A bench instrument carries its oven on a deck above the base plate. The deck is fixed at the back; this part props it at its left edge, 84 mm in front of that fixing.

- Base plate: 3 mm thick, top face at z = 0. Deck: 8 mm thick, underside at z = 224.
- Both have a 5.5 mm hole on the part's axis. An M5 screw comes through each, and reaches 9 mm past the base plate and 8 mm past the deck.
- Load: about 400 N downwards, with a hand leaning on the instrument's front.
- Free room: 20 mm across, about the axis.
- Dry cabinet, warm from the oven above.
- 300 a year.

The job is a plain strut whose length sets the deck's height, so it is a round aluminium bar, sawn and faced to 224 mm. Nothing else needs machining but the ends.

At 12 mm across, it leaves 3.5 mm of wall round an M5 thread. The least area is the ring on which each end bears, 11 mm outside the chamfer's edge and 5.5 mm inside at the plate's hole: 71 mm², so 400 N gives 5.6 MPa. As a pinned strut it would buckle at π² × 69,000 × 1,018/224² = 13.8 kN. Strength therefore doesn't set the diameter; the thread and a steady end face do.

Both ends are tapped 12 mm deep, more than the 9 and 8 mm that the screws reach, so neither bottoms before it clamps. The drill goes 2.4 mm further for the tap's lead. A 0.5 mm chamfer keeps burrs off the two faces that set the height. The ends are alike, so it can't be fitted upside down.

The model, in build123d:

```python
"""Pillar."""

from functools import cache
from build123d import *

UP = (0, 0, 1)
DOWN = (0, 0, -1)
RIGHT = (1, 0, 0)
BACK = (0, 1, 0)
CUT = Mode.SUBTRACT
ON_BASE = (Align.CENTER, Align.CENTER, Align.MIN)
PITCH = {2.5: 0.45, 3: 0.5, 4: 0.7, 5: 0.8, 6: 1, 8: 1.25, 12: 1}  # M12 is fine


def seat(x, y, z, way=UP, across=None):
    """A place whose z axis points along way: for a screw, towards its head."""
    return Location(Plane((x, y, z), x_dir=across or (RIGHT if abs(way[0]) < 0.5 else BACK), z_dir=way))


Z_UPPER = 239  # the deck's underside, above the bench
Z_BASE = 15  # top of the base plate, above the bench; the part's own z = 0 lies here
POST_D = 12


def bore(seats, d, depth, point=False):
    """Holes that go in at the seats, against their z axes; with point, they end as a drill leaves them."""
    with Locations(*[s * Pos(0, 0, -depth) for s in seats]):
        Cylinder(d / 2, depth + 0.01, align=ON_BASE, mode=CUT)
        if point:
            Cone(0, d / 2, 0.3 * d, align=(Align.CENTER, Align.CENTER, Align.MAX), mode=CUT)


def blind_thread(seats, d, depth):
    """Tapped to depth, drilled three pitches further."""
    bore(seats, d, depth)
    bore(seats, core(d), depth + 3 * PITCH[d], point=True)


def core(d):
    return round(d - PITCH[d] + 0.04, 1)


def half_section(outside, inside=()):
    """The sketch of a turned piece, from its outside and its bore, each as (diameter, z) rising."""
    inside = list(inside) or [(0, outside[0][1]), (0, outside[-1][1])]
    points = [(d / 2, z) for d, z in list(outside) + inside[::-1]]
    with BuildSketch(Plane.XZ) as sketch:
        Polygon(*[p for p, q in zip(points, points[1:] + points[:1]) if p != q], align=None)
    return sketch.sketch


def post_section(length):
    return [(POST_D - 1, 0), (POST_D, 0.5), (POST_D, length - 0.5), (POST_D - 1, length)]


POST_THREAD = 12
PILLAR_L = Z_UPPER - Z_BASE


@cache
def post(length):
    with BuildPart() as part:
        revolve(half_section(post_section(length)), Axis.Z)
        blind_thread([seat(0, 0, length), seat(0, 0, 0, DOWN)], 5, POST_THREAD)
    return part.part


result = post(PILLAR_L)
```
